This wall closes one long side of a baggage robot's equipment box, which is 1,000 long with its deck's underside 114 above the box's underside. Positions here run from the box's middle (forward positive) and up from its underside. Two folding feet work through the wall, at 459.5 and −391.5. At each, a 15 mm thick leg stands upright and passes out through the top, and the hip below it moves straight outward, filling from 39 behind to 18 ahead of the leg's middle, and from 13 to 81.5 up. A hand must reach a 34 mm switch knob at 55, 52 up, and a 37 mm wide battery socket at −5, 42 up. A flat sensor needs two M4 screws at −22 and 18, 93 up. Inner webs and the floor carry the feet's load; the wall takes knocks from bags. 80 a year, the same piece for both sides.

Everything this wall needs is an opening, so it is one flat 6061 plate, 1,000 × 114 × 6, laser-cut and welded along the floor and the end walls. Being flat, it serves both sides.

Five windows of 108 × 59 stand at a 198 pitch. The middle one, from −26 to 82, shows both the knob and the battery socket. The end ones run into the hip openings. The others save about 100 g each and give a view of the equipment.

Each hip gets an opening from 40 behind to 20.5 ahead, starting 12 up, so the mechanism clears it by about a millimetre at its tightest. An 18 mm slot, open at the top, lets the 15 mm leg swing out with 1.5 each side. That leaves only a 12 mm strip along the bottom at each foot. I accept it, because the strip is welded to the floor there and the foot's load goes into the webs.

The model, in FreeCAD:

```python
"""Side wall. x points forward from the box's middle and y up; the box's underside lies at y = 180."""

import FreeCAD as App
import Part
from FreeCAD import Vector

CLEAR = {3: 3.4, 4: 4.5, 5: 5.5, 6: 6.6, 8: 9, 10: 11}
BOX_L = 1000
BOX_BOTTOM = 180
DECK_Z = 298
SIDE_T = 6
DECK_T = 4
WALL_TOP = DECK_Z - DECK_T
WINDOW_W, WINDOW_H, WINDOW_Z, WINDOW_PITCH, WINDOW_X = 108, 59, 235, 198, 28
SIDE_SENSOR_AT = (-2, 260)
SIDE_SENSOR_SCREW = (20, 13)
PAD_X = {"front": 470, "rear": -381}
LEG_BACK = 10.5
LEG_T = 15
HIP_Z = 204
HIP_R = 11
HIP_BUSH_T = 1
CHEEK_T = 8
HIP_FORK = LEG_T / 2 + HIP_BUSH_T + 0.1  # from the middle of a leg to each of its two cheeks
WORM_BOX = (22, 45, 26)
GUIDE = 45
GATE_W = LEG_T + 3
LEG_X = [x - LEG_BACK for x in PAD_X.values()]


def span(x0, x1, y0, y1):
    """A rectangle between its edges, as thick as the wall."""
    return Part.makeBox(x1 - x0, y1 - y0, SIDE_T, Vector(x0, y0, -SIDE_T / 2))


def pair(at, half):
    return [(at[0] - half, at[1]), (at[0] + half, at[1])]


wall = span(-BOX_L / 2, BOX_L / 2, BOX_BOTTOM, WALL_TOP)
for i in range(-2, 3):
    x = WINDOW_X + i * WINDOW_PITCH
    wall = wall.cut(span(x - WINDOW_W / 2, x + WINDOW_W / 2, WINDOW_Z - WINDOW_H / 2, WINDOW_Z + WINDOW_H / 2))
for x in LEG_X:
    wall = wall.cut(span(x - GATE_W / 2, x + GATE_W / 2, WINDOW_Z, DECK_Z))
    wall = wall.cut(span(x - HIP_FORK - CHEEK_T - WORM_BOX[0] - 1.5, x + GUIDE / 2 - 2, HIP_Z - HIP_R - 1, WINDOW_Z + WINDOW_H / 2))  # the hip runs out here
for x, y in pair((SIDE_SENSOR_AT[0], SIDE_SENSOR_AT[1] + SIDE_SENSOR_SCREW[1]), SIDE_SENSOR_SCREW[0]):
    wall = wall.cut(Part.makeCylinder(CLEAR[4] / 2, SIDE_T, Vector(x, y, -SIDE_T / 2)))

result = wall.removeSplitter()
Part.show(result)
```
